Design the screw cap that closes a hard, clear plastic culture tube and opens again in a wet glove. Taking the tube's rim as datum, the rim is flat from 15.8 to 17.6 mm diameter, and the 20-415 thread below it (19.7 mm over, 17.6 mm root, 3.175 mm pitch, one right-hand start) begins 0.9 mm down and runs 2.5 turns, though stock necks that must also fit can begin at 0.5 mm and vary in bore; the neck widens past its thread from 18.5 mm down, and neighbouring caps stand at 25 mm pitch with 0.5 mm of play. Cappers apply 1.1 N m, at times 1.36 N m, the shut cap must hold watery medium inverted, a quarter turn must vent it for steam at 121 °C, and 500,000 are needed a year at low cost.

Because the bore varies between necks, a plug seal is out, and a loose liner costs a second piece. The seal is therefore a V-shaped ring moulded on the ceiling, 16.7 mm across, in the middle of the rim's flat. Polypropylene is soft enough to bed there and takes the steam.

At 1.36 N m and a friction of 0.2, the clamp load is about 335 N. On the ring's 0.3 mm land that is 21 MPa, under a yield of about 30. The ceiling sits 0.6 mm above the rim, so only the ring touches the rim.

The cap is injection moulded on an unscrewing core. Its thread is drawn as a plain 19.9 mm bore, tooled at 20.1 mm, and runs into the ceiling. The inside corner ends 0.2 mm below the rim, clear of a thread that begins at 0.5 mm. The skirt ends 14.4 mm down, short of the shoulder. Forty ribs give grip, and the 23.2 mm band clears its neighbours on upright tubes.

CAD program (build123d, mm):

```python
"""Cap, open end down. Z = 0 is its lower edge; the tube's rim, the brief's datum, is at Z = 14.4 when shut."""

from math import radians, tan
from build123d import *

SKIRT_Z = 125  # the tube's base to the cap's lower edge
BORE_D = 14.8  # straight through the neck
LEAD_IN = 0.5  # at the mouths of tube and cap
NECK_THREAD_D = 19.7  # as the neck is tooled
CAP_THREAD_D = 20.1  # as the cap is tooled
THREAD_D = (NECK_THREAD_D + CAP_THREAD_D) / 2  # both are drawn at this size
ROOT_D = 17.6
PITCH = 3.175
TURNS = 2.5
LEAD_H = 0.9  # rim to the start of the thread
CAP_H = 16.5
BAND_D = 23.2
BAND_H = 3
EDGE = 0.3  # break of the band's lower edge
SKIRT_D = 22.6  # between the ribs, at the band
SKIRT_TAPER = 1.5
DRAFT = 1
TOP_R = 0.7
RIBS = 40
RIB_R = 0.55
RIB_H = 0.2
RIB_END_R = 0.5
PANEL = 1.5
RIM_DEPTH = 2.1  # top of the shut cap to the tube's rim
MOUTH_D = 20.5
CORNER_R = 0.8  # skirt into ceiling; it ends 0.2 under the rim, clear of any 20-415 neck thread
RING_TIP = 0.3  # width of its land
RING_FLANK = 30
RING_ROOT_R = 0.25
SQUEEZE = 0.04  # its land beds so far on the rim
RIM_Z = CAP_H - RIM_DEPTH
CEILING_Z = CAP_H - PANEL
TUBE_H = SKIRT_Z + RIM_Z
THREAD_L = TURNS * PITCH
NECK_THREAD_Z = TUBE_H - LEAD_H - THREAD_L
CAP_THREAD_Z = NECK_THREAD_Z - SKIRT_Z
RING_D = (BORE_D + 2 * LEAD_IN + ROOT_D) / 2  # the middle of the rim's flat
ON_BASE = (Align.CENTER, Align.CENTER, Align.MIN)
thread_d = THREAD_D

band, skirt, mouth, bore, ring = BAND_D / 2, SKIRT_D / 2, MOUTH_D / 2, thread_d / 2, RING_D / 2
taper, draft = tan(radians(SKIRT_TAPER)), tan(radians(DRAFT))
ledge, tip_z = band - skirt, RIM_Z - SQUEEZE
tip = RING_TIP / 2
root = tip + (CEILING_Z - tip_z) * tan(radians(RING_FLANK))

# One grip rib: a round bead with a domed end, partly sunk in the skirt
with BuildPart() as rib:
    with Locations(Location((skirt + RIB_H - RIB_R, 0, BAND_H), (0, -SKIRT_TAPER, 0))):
        Cylinder(RIB_R, CAP_H - BAND_H - TOP_R, rotation=(0, 0, 180), align=ON_BASE)
    fillet(rib.edges().sort_by(Axis.Z)[-1], RIB_END_R)

with BuildPart() as cap:
    # Plain band, tapered skirt and flat top
    with BuildSketch(Plane.XZ) as outline:
        Polygon((0, 0), (band - EDGE, 0), (band, EDGE), (band - BAND_H * draft, BAND_H), (skirt - ledge * taper, BAND_H + ledge),
                (skirt - (CAP_H - BAND_H) * taper, CAP_H), (0, CAP_H), align=None)
        fillet(outline.vertices().sort_by_distance((skirt, CAP_H))[0], TOP_R)
    revolve(axis=Axis.Z)
    with PolarLocations(0, RIBS):
        add(rib.part)
    # Lead-in, clear mouth, 20-415 thread that runs out into the ceiling, and seal ring
    with BuildSketch(Plane.XZ) as room:
        Polygon((0, 0), (mouth + LEAD_IN, 0), (mouth, LEAD_IN), (mouth - CAP_THREAD_Z * draft, CAP_THREAD_Z - LEAD_IN),
                (bore, CAP_THREAD_Z), (bore, CEILING_Z), (ring + root, CEILING_Z), (ring + tip, tip_z),
                (ring - tip, tip_z), (ring - root, CEILING_Z), (0, CEILING_Z), align=None)
        _, *ring_roots, corner = room.vertices().group_by(Axis.Y)[-1].sort_by(Axis.X)
        fillet(ring_roots, RING_ROOT_R)
        fillet(room.vertices().sort_by_distance(corner)[0], CORNER_R)
    revolve(axis=Axis.Z, mode=Mode.SUBTRACT)

result = cap.part
```
